The deck of a tissue processor is a 2 mm steel sheet, folded up at the front as a fascia with a 2 mm inside radius, and resting on a bulkhead 335 to 337 mm behind the fascia's inner face. A filled process chamber stands on it and a filled wax bath hangs from it, so it needs stiffening from front to back along two lines. The worse loaded line takes about 210 N, which can be treated as one force 193 mm behind the fascia. At the tightest place only 7 mm of width is free, between the hole for a wax pipe and the chamber's foot plate. Two of these stiffeners go into each machine, 800 a year.

Only 7 mm of width is free, too little for a folded angle, so the stiffener is a flat bar on edge. It is cut by laser from 4 mm S235, which welds to the steel deck and is powder-coated with it.

Height does the work. At 25 mm the stress under the load is 210 N x 193 x 142 / 335 / 417 mm³ = 41 MPa, and the sag about 0.15 mm. A 170 mm wide strip of the deck alone has about a fiftieth of that stiffness and would sag some 7 mm, tilting the chamber.

The rib runs the full 337 mm, from the fascia to the bulkhead's rear face, so both ends are held. Bending falls to nothing at the bulkhead, so over the last 64 mm the height tapers to 8 mm. The lower front corner is rounded 2 mm to sit in the deck's bend.

The model, in FreeCAD:

```python
"""Deck rib, as it lies in the machine: x runs to the rear, with the fascia's inner face at -273, and z runs up, with the deck's top at 674."""

import FreeCAD as App
import Part
from FreeCAD import Vector

THICK = 2
FRONT = -275
DECK = 672
DECK_TOP, BULKHEAD = DECK + THICK, 62

x = FRONT + THICK
points = [
    Vector(x, -2, DECK_TOP),
    Vector(BULKHEAD + THICK, -2, DECK_TOP),
    Vector(BULKHEAD + THICK, -2, DECK_TOP + 8),
    Vector(0, -2, DECK_TOP + 25),
    Vector(x, -2, DECK_TOP + 25),
]
part = Part.Face(Part.makePolygon(points + points[:1])).extrude(Vector(0, 4, 0))

for corner, r in ((points[0], THICK), (points[2], 3)):
    middle = corner + Vector(0, 2, 0)
    part = part.makeFillet(r, [e for e in part.Edges if e.CenterOfMass.distanceToPoint(middle) < 0.01])

result = part
Part.show(result)
```
